Two 4.3 kg battery packs ride side by side on this tray on top of a drone, at up to 3 g in any direction. From the tray's centre, with u along the packs, each pack is 224 × 163 mm, centred at v = ±81.75 mm, and rests on a 4 mm mat; its lower edges are bevelled by 2.5 mm, and a 124 mm wide handle at one end starts 8 mm above its base. Below are four M4-tapped 20 mm pillars at (±78, ±78). Two side rails lie on top from v = ±163.75 to ±178.75 mm, with M3 screws at (±78, ±175), (6, −175) and (−6, 175). 100 trays a year, outdoors.

The side rails hold the packs across; along u the tray must do it itself. Four tabs, 60 mm wide, are bent up at the pack ends with 0.5 mm of play. Their height is tight: the handle starts 12 mm above the tray's face, so the tabs rise 11.5 mm. They still overlap the pack's flat end by 5 mm, above its bevel.

At 3 g a pack pushes with 127 N. About 10 mm up a tab 2 mm thick, that bends it with 32 MPa.

One sheet of 5052-H32, cut by laser and bent, needs no tool at 100 a year. This alloy takes the 2 mm inner radius without cracking. Eight 70 × 40 mm windows take out weight and leave strips for the pillar screws. The sheet is 357.5 mm wide, to the rails' outer edges.

The part in CadQuery (millimetres):

```python
"""Pack tray."""

import cadquery as cq

CLEAR = {3: 3.4, 4: 4.5, 5: 5.5, 6: 6.6}
PLATE_T = 2
PACK = (224, 163, 86)
PACK_PLAY = 0.5
PACK_V = (PACK[1] + PACK_PLAY) / 2
RAIL_V = 2 * PACK_V + PACK_PLAY / 2
STOP_W, STOP_H = 60, 13.5
TRAY_WINDOW, TRAY_WINDOW_AT = (70, 40), ((-50, 24), (50, 24), (-50, 118), (50, 118))
RAIL_LEG = 15
RAIL_SCREW_V = 175
TRUSS_POSTS = (6, 78)
RAIL_SCREW_U = (-TRUSS_POSTS[0], -TRUSS_POSTS[1], TRUSS_POSTS[1])
PILLAR_AT = 78

RAIL_SCREWS = [(s * u, s * RAIL_SCREW_V) for s in (1, -1) for u in RAIL_SCREW_U]
STOP_U = PACK[0] / 2 + PACK_PLAY
TRAY_END = STOP_U - PLATE_T - 2

windows = (
    cq.Workplane("XY")
    .pushPoints([(u, side * v) for u, v in TRAY_WINDOW_AT for side in (1, -1)])
    .rect(*TRAY_WINDOW)
    .extrude(PLATE_T)
    .edges("|Z")
    .fillet(8)
)

tray = (
    cq.Workplane("XY")
    .rect(2 * TRAY_END, 2 * (RAIL_V + RAIL_LEG))
    .extrude(PLATE_T)
    .edges("|Z")
    .chamfer(6)
    .cut(windows)
)
tray = (
    tray.faces(">Z")
    .workplane(origin=(0, 0, 0))
    .pushPoints(RAIL_SCREWS)
    .hole(CLEAR[3])
)
tray = (
    tray.faces(">Z")
    .workplane(origin=(0, 0, 0))
    .rect(2 * PILLAR_AT, 2 * PILLAR_AT, forConstruction=True)
    .vertices()
    .hole(CLEAR[4])
)

# end stops, bent up
bend_u = STOP_U - PLATE_T
stop = (
    cq.Workplane("XZ")
    .moveTo(TRAY_END - 1, 0)
    .lineTo(bend_u, 0)
    .tangentArcPoint((STOP_U + PLATE_T, 2 * PLATE_T), relative=False)
    .lineTo(STOP_U + PLATE_T, STOP_H)
    .lineTo(STOP_U, STOP_H)
    .lineTo(STOP_U, 2 * PLATE_T)
    .tangentArcPoint((bend_u, PLATE_T), relative=False)
    .lineTo(TRAY_END - 1, PLATE_T)
    .close()
    .extrude(STOP_W / 2, both=True)
)
for side in (1, -1):
    placed = stop.translate((0, side * PACK_V, 0))
    tray = tray.union(placed).union(placed.mirror("YZ"))

result = tray
```
